On top of a stacker's lifting ram sits a piece that carries two chain pulleys, one on each side. Design that piece, for 300 trucks a year. Dimensions are from the point where the ram's axis meets the pulleys' axis.

- The rod is 40 mm in diameter and comes from below. It pushes with up to 35 kN on its end face. A cross hole, 8.2 in diameter, lies 14 below that end.
- Each pulley turns on a double-row ball bearing, 25 × 62 × 25.4, whose inner face is 56 from the ram's axis. The pulley, 104 in diameter, begins 53 from that axis and has a bore of 54 there. The chain presses it down with up to 17.7 kN, 70 from the ram's axis.
- A sheet hood keeps the chains on the pulleys. Its underside is 60 above the axis, and its two M8 screws, each with a loose spacer under the hood, are at ±35 along the axis. The piece must fit under it, within 60 fore and aft.
- The rod must not slip out when the chains are slack.

Both journals must be in line and carry 17.7 kN each, so the piece is turned from one bar of 42CrMo4. At the journal's root the moment is 17.7 kN × 14 mm = 248 N·m, which gives about 162 MPa in 25 mm. A 32 mm shoulder seats each bearing's inner ring, and a groove takes a circlip outside it. The 162 MPa takes no account of the notch, and a crack could start from a sharp corner at the root of journal or shoulder. So the journal's root has a radius of 0.8 mm, which clears the bearing's corner of 1.1 mm, and the shoulder's root at the body has 2 mm. The notch still raises the journal's stress up to 2.35 times, to 380 MPa; quenched and tempered 42CrMo4 yields at about 650 MPa.

The body between is 70 mm in diameter and 100 long, with two milled flats 60 mm apart. From the lower flat a socket of 40.05 mm takes the rod at its full diameter. Its floor lies 6 mm above the pulleys' axis, so 24 mm of steel stands over the rod. With 1 mm lost to a chamfer on the rod's edge, the end face presses with 35 kN / 1,134 mm² = 31 MPa. The flat is only 36 mm wide, so fore and aft the socket's mouth runs out onto the round, 1.3 mm above the flat, where a chamfer of 0.8 mm would miss its edge. The chamfer is therefore 2.2 mm deep, and still takes 0.5 mm off the edge there.

An 8 mm pin, pressed in crosswise 8 mm below the axis, only keeps the rod from slipping out. Two M8 threads in the upper flat hold the hood on spacers 30 mm long; at ±35 mm they miss the socket.

The model, in build123d:

```python
"""Crosshead. Along z; the rod comes in from -y."""

import math
from build123d import *

SIDES = (-1, 1)
PITCH = {3: 0.5, 4: 0.7, 5: 0.8, 6: 1, 8: 1.25, 10: 1.5, 12: 1.75, 16: 2}
LEAD_IN = 0.8  # chamfer at close fits
DOWEL_TIGHT = 7.97
ROD_D = 40
CROSS_D = 70
CROSS_HALF = 50
CROSS_FLAT = 30
SOCKET_FLOOR = 6
CROSS_PIN = (8, 60, -8)
SOCKET_D = ROD_D + 0.05  # it takes the rod at its full diameter
SOCKET_LEAD = 2.2  # chamfer on its mouth, whose edge lies 1.3 above the flat fore and aft
CHAIN_Y = 70
PULLEY_W = 34
PULLEY_LIP = (54, 3)
B3305 = (25, 62, 25.4)
JOURNAL_FIT = 0.005
JOURNAL_Y, JOURNAL_END, SHOULDER_D = CHAIN_Y - PULLEY_W / 2 + PULLEY_LIP[1], 86, 32
JOURNAL_ROOT, SHOULDER_ROOT = 0.8, 2  # radii; the bearing's corner is 1.1
SHAFT_CLIP = (23.9, 1.3, 1.2)
HOOD_SCREWS = [(0, -35), (0, 35)]
HIGH = (Align.CENTER, Align.CENTER, Align.MAX)


def tan(degrees):
    return math.tan(math.radians(degrees))


def both_v(half):
    """Corners and their mirror images in v."""
    return [*half, *[(u, -v, r) for u, v, r in reversed(half)]]


def outline(corners):
    """A face with these corners, each rounded by its radius."""
    points, arcs = [Vector(*c[:2]) for c in corners], []
    for k, (p, corner) in enumerate(zip(points, corners)):
        come, go = (p - points[k - 1]).normalized(), (points[(k + 1) % len(points)] - p).normalized()
        reach = corner[2] * tan(come.get_angle(go) / 2) if len(corner) > 2 else 0
        arcs.append((p - come * reach, come, p + go * reach))
    edges = []
    for (start, way, end), (following, _, _) in zip(arcs, arcs[1:] + arcs[:1]):
        if (end - start).length > 1e-6:
            edges.append(Edge.make_tangent_arc(start, way, end))
        edges.append(Edge.make_line(end, following))
    face = Face(Wire(edges))
    return face if face.normal_at().Z > 0 else -face


def section(points):
    """Half a section (radius, height), to revolve about z."""
    return Plane.XZ * outline(points)


def facing(point, way, across=None):
    """A place at the point whose z looks that way."""
    return Plane(origin=point, z_dir=way, x_dir=across).location


def drill(places, diameter, depth):
    """Holes in the part at hand, from each place down its z."""
    with Locations(*places):
        Cylinder(diameter / 2, depth, align=HIGH, mode=Mode.SUBTRACT)


def lead_in(places, diameter, size=LEAD_IN):
    """A chamfer on the mouth of each hole in the part at hand."""
    with Locations(*places):
        Cone(diameter / 2, diameter / 2 + size, size, align=HIGH, mode=Mode.SUBTRACT)


def tap(places, size, depth):
    """Blind tapped holes, drilled three pitches deeper than the thread."""
    drill(places, size, depth)
    drill(places, size - PITCH[size], depth + 3 * PITCH[size])


HOOD_TAP = 20
HOOD_TAPS_AT = [facing((0, CROSS_FLAT, v), (0, 1, 0)) for _, v in HOOD_SCREWS]
SOCKET_AT = facing((0, -CROSS_FLAT, 0), (0, -1, 0))
CROSS_PIN_AT = facing((CROSS_D / 2, CROSS_PIN[2], 0), (1, 0, 0))

r, groove, end = B3305[0] / 2 + JOURNAL_FIT, JOURNAL_Y + B3305[2], JOURNAL_END
half = [(0, -end, 0), (r - 1, -end, 0), (r, 1 - end, 0), (r, -groove - SHAFT_CLIP[1], 0), (SHAFT_CLIP[0] / 2, -groove - SHAFT_CLIP[1], 0), (SHAFT_CLIP[0] / 2, -groove, 0), (r, -groove, 0),
        (r, -JOURNAL_Y, JOURNAL_ROOT), (SHOULDER_D / 2, -JOURNAL_Y, 0), (SHOULDER_D / 2, -CROSS_HALF, SHOULDER_ROOT), (CROSS_D / 2 - 1, -CROSS_HALF, 0), (CROSS_D / 2, 1 - CROSS_HALF, 0)]
with BuildPart() as crosshead:
    revolve(section(both_v(half)), Axis.Z)
    with Locations(*[(0, side * CROSS_D / 2, 0) for side in SIDES]):
        Box(CROSS_D, CROSS_D - 2 * CROSS_FLAT, 2 * CROSS_HALF, mode=Mode.SUBTRACT)
    drill([SOCKET_AT], SOCKET_D, CROSS_FLAT + SOCKET_FLOOR)
    lead_in([SOCKET_AT], SOCKET_D, SOCKET_LEAD)
    drill([CROSS_PIN_AT], DOWEL_TIGHT, CROSS_D)
    tap(HOOD_TAPS_AT, 8, HOOD_TAP)

result = crosshead.part
```
